- Links a lifting actuator to a floor tool of a scrubbing robot. Two of these stand side by side and straddle the actuator's rod end.
- Datum: top of the tool's steel plate, z = 0. The part is fixed to this plate for good.
- Rod end: 20 mm thick and 20 mm in diameter, with a 6 mm pin across it. The pair stands 21 mm apart.
- When the tool touches the floor, the pin's centre is at z = 28. The actuator then lowers the pin by another 10 mm.
- From there the tool must be free to sink 10 mm and to rise at least 5 mm over bumps. The rod end may never touch the plate.
- Load: 750 N upward from a stalled actuator, shared by the pair.
- Wet, with detergent.
- 4,000 a year.

The part has to lift in one direction and let go in the other, so it is a flat plate with an upright slot. It is laser cut from 4 mm 304, which stands the detergent and welds to the tool's plate along its 32 mm foot.

The slot is 6.2 mm wide for the 6 mm pin. Its upper end holds the pin's centre at 28 mm, where lifting starts. It gives 16 mm of travel: 10 mm for the lowered pin and 6 mm for bumps. At the lower end the pin is at 12 mm, so the 10 mm radius of the rod end still clears the plate by 2 mm.

Each plate takes 375 N. On the pin that is 375 / (6 × 4) = 16 MPa, and the 7.9 mm bridge over the slot sees 375 / (2 × 7.9 × 4) = 6 MPa in shear. The sides taper to a rounded top.

The part in FreeCAD (millimetres):

```python
"""Rod fork, drawn flat: y is the height over the tool's plate (the brief's z), and z runs through the thickness.

The pin lifts by the slot's upper end. At work it stands free in the slot, and the tool follows the floor.
"""

import FreeCAD as App
import Part
from FreeCAD import Vector

FORK_T = 4
FORK_PIN_Z = 28
FORK_FLOAT = 16


def oblong(width, height, at=(0, 0)):
    """An upright slot with half-round ends."""
    x, y = at
    r = width / 2
    low, high = y - height / 2 + r, y + height / 2 - r
    a, b = Vector(x + r, high, 0), Vector(x - r, high, 0)
    c, d = Vector(x - r, low, 0), Vector(x + r, low, 0)
    return Part.Face(Part.Wire([
        Part.Arc(a, Vector(x, high + r, 0), b).toShape(),
        Part.LineSegment(b, c).toShape(),
        Part.Arc(c, Vector(x, low - r, 0), d).toShape(),
        Part.LineSegment(d, a).toShape(),
    ]))


top = FORK_PIN_Z + 11
outline = Part.Face(Part.makePolygon([
    Vector(16, 0, 0), Vector(11, top, 0), Vector(-11, top, 0), Vector(-16, 0, 0), Vector(16, 0, 0),
]))
window = oblong(6.2, 6.2 + FORK_FLOAT, (0, FORK_PIN_Z - FORK_FLOAT / 2))

flat = outline.extrude(Vector(0, 0, FORK_T))

# Round the two upper corners
corners = [
    e for e in flat.Edges
    if abs(e.CenterOfMass.y - top) < 1e-3 and abs(e.CenterOfMass.z - FORK_T / 2) < 1e-3
]
flat = flat.makeFillet(9, corners)

result = flat.cut(window.extrude(Vector(0, 0, FORK_T)))
Part.show(result)
```
